- Front half of a busbar joint: clamps two trunking ends, brings on the sprung contacts and completes the earth path.
- Datum: joint plane (x), centre line (z), front faces of two earth straps (depth). The straps lie at x ±73.5 to ±91.5, z ±41.
- M5 screws at x ±79, z ±34.5, with 11 mm washers, pull 2,500 N each.
- Trunking flanges: outer faces z ±46, edges 11.2 mm ahead. A 3 mm wide gasket needs 3.7 mm beyond them.
- A contact carrier, 112 x 59.5 mm, passes through from behind. Its wings reach z ±36.5 and push forward with an estimated 240 N; two 7.8 mm lugs at x 0 reach z ±35.3.
- A plastic housing stands in front, 146 x 76 mm at its foot.
- Back plate skirts: outer faces z ±49.5, edges 4.8 mm behind the datum.
- End trims have 3 mm pegs at x ±90.5, z ±20. They start at x ±87, and their arms run outside the skirts, with barbs that hook in 4 mm ahead of the datum.
- Whole joint within 230 x 115 x 50 mm; IP55.
- 5,000 a year.

Steel is needed here, as the cover carries earth current and screw force. It is 0.8 mm galvanised DX51D, stamped and bent in a progressive die, then painted with the earth faces masked.

- **Floor.** It lands flat on the earth straps, right under the screws, so the 2,500 N passes straight through the sheet.
- **Opening.** It measures 141 x 68 mm and lets the carrier through, yet its edge laps the carrier's wings by 2.5 mm. The steel thus takes the contacts' 240 N. Two notches, 8 mm wide, locate the lugs.
- **Beads.** The opening leaves only 7.5 mm of floor along each side, too little to stay straight between screws 158 mm apart. A bead 14.9 mm high stiffens each side. It also houses the flanges and their gasket.
- **Skirts.** Each steps out by 1 mm and laps the back plate's skirt by 3 mm, with 0.7 mm between them, so water runs off outside.

The cover is 191 x 102 mm, which leaves room for the end trims.

The model, in FreeCAD:

```python
"""Cover.

x runs along the trunking from the joint plane, y from the front to the back and z up from the centre line.
The front faces of the earth straps, the datum for depth, lie at y = 1.2.
"""

import math
import FreeCAD as App
import Part
from FreeCAD import Vector

SIDES = (1, -1)
GAP = 0.2
STEP_Y = 3.2
STRAP_T = 2
BOLT_X = 79
BOLT_Z = 34.5
COVER_T = 0.8
BEND_R = 1
UNIT_X = 95.5
COVER_Y = (STEP_Y - STRAP_T - COVER_T, STEP_Y - STRAP_T)    # its floor bears on the earth strap
COVER_BEAD, COVER_CREST, COVER_R = (41.5, 50), -14.5, 3.5
COVER_APRON, COVER_STEP = (-3, 9), 1    # between the trims each skirt steps out into an apron, and the cover's laps over the plate's
APRON_RELIEF, APRON_ANGLE = 1, 25
COVER = dict(floor=COVER_Y, bead=COVER_BEAD, crest=COVER_CREST, radius=COVER_R,
             apron=COVER_APRON, step=COVER_STEP, out=-1)    # out: the way along y that it faces
OPENING = (70.5, 34, 27)                # in the cover: half length, half height, half height at the ends
NOTCH_W, NOTCH_Z, PUNCH_R = 8, 35.5, 0.5                    # two notches in its edge locate the carrier
M5_CLEAR = 5.3
TRIM_X = (87, 97)
APRON_X = TRIM_X[0] - GAP
PEG_X, PEG_Z, PEG_D = 90.5, 20, 3       # two pegs locate a trim
PANEL_CORNER = 27
PANEL_R = 3
FAR = 200                               # for cuts that go right through


def mid(span):
    return (span[0] + span[1]) / 2


def size(span):
    return abs(span[1] - span[0])


def signed(side, span):
    return side * span[0], side * span[1]


def block(x, y, z):
    return Part.makeBox(size(x), size(y), size(z), Vector(min(x), min(y), min(z)))


def rounds(places, d):
    """Holes along y at the places (x, z)."""
    return [Part.makeCylinder(d / 2, 2 * FAR, Vector(x, -FAR, z), Vector(0, 1, 0)) for x, z in places]


def pair(x, z):
    return [(x, side * z) for side in SIDES]


def four(x, z):
    return pair(x, z) + pair(-x, z)


def outline(corners):
    """The face within the corners, each a point and its radius."""
    bends = []
    for (before, _), (point, radius), (after, _) in zip(corners[-1:] + corners[:-1], corners, corners[1:] + corners[:1]):
        back, ahead = (before - point).normalize(), (after - point).normalize()
        angle = back.getAngle(ahead) / 2
        inward = (back + ahead).normalize()
        reach = radius / math.tan(angle)
        bends.append((point + back * reach, point + inward * (radius / math.sin(angle) - radius), point + ahead * reach))
    edges = []
    for (_, radius), bend, following in zip(corners, bends, bends[1:] + bends[:1]):
        if radius:
            edges.append(Part.Arc(*bend).toShape())
        edges.append(Part.LineSegment(bend[2], following[0]).toShape())
    return Part.Face(Part.Wire(edges))


def strip(path, thick, radii):
    """The section of a bent strip, from the corners of its middle line and the inner radius of each bend."""
    points = [Vector(-UNIT_X, y, z) for y, z in path]
    ways = [(b - a).normalize() for a, b in zip(points, points[1:])]
    left, right = [], []
    for point, before, after, radius in zip(points, [ways[0], *ways], [*ways, ways[-1]], [0, *radii, 0]):
        mitre = Vector(1, 0, 0).cross(before + after) * (thick / 2 / (1 + before.dot(after)))
        left_r, right_r = (radius, radius + thick) if radius else (0, 0)
        if before.cross(after).x < 0:
            left_r, right_r = right_r, left_r
        left.append((point + mitre, left_r))
        right.append((point - mitre, right_r))
    return outline(right + left[::-1])


def both_halves(path, thick, radii):
    """A strip that is symmetric about its first axis, from the path of the upper half, from the middle outward."""
    return strip([(u, -v) for u, v in reversed(path)] + path, thick, radii[::-1] + radii)


def shell_section(half):
    """Middle line, thickness and bend radii of a steel half: floor, bead, skirt, joggle and apron."""
    bead, apron, step, out = half["bead"], half["apron"], half["step"], half["out"]
    thick = size(half["floor"])
    inner, outer, top = bead[0] + thick / 2, bead[1] - thick / 2, half["crest"] - out * thick / 2
    joggle, run = apron[0] - out * APRON_RELIEF, out * step / math.tan(math.radians(APRON_ANGLE))
    path = [(mid(half["floor"]), inner), (top, inner), (top, outer), (joggle, outer), (joggle - run, outer + step), (apron[1], outer + step)]
    return path, thick, [BEND_R, half["radius"] - thick, half["radius"] - thick, BEND_R, BEND_R]


def shell(half):
    steel = both_halves(*shell_section(half)).extrude(Vector(2 * UNIT_X, 0, 0))
    cuts = []
    for end, side in four(1, 1):                            # notches for the arms of the trims
        cuts.append(block(signed(end, (APRON_X, FAR)), (half["apron"][0], -half["out"] * FAR), signed(side, (mid(half["bead"]), FAR))))
    cuts += rounds(four(PEG_X, PEG_Z), PEG_D + GAP)
    cuts += rounds(four(BOLT_X, BOLT_Z), M5_CLEAR)
    return steel.cut(cuts)


def opening_corners():
    """Of the cover's opening, once round, each with its radius."""
    length, height, end = OPENING
    corner = length - (height - end) / math.tan(math.radians(PANEL_CORNER))
    quarter = [(length, end, PANEL_R), (corner, height, PANEL_R), (NOTCH_W / 2, height, PUNCH_R), (NOTCH_W / 2, NOTCH_Z, PUNCH_R)]
    upper = quarter + [(-x, z, r) for x, z, r in reversed(quarter)]
    return upper + [(-x, -z, r) for x, z, r in upper]


opening = outline([(Vector(x, COVER_Y[1], z), radius) for x, z, radius in opening_corners()])
cover = shell(COVER).cut(opening.extrude(Vector(0, -COVER_T, 0)))

result = cover
Part.show(result)
```
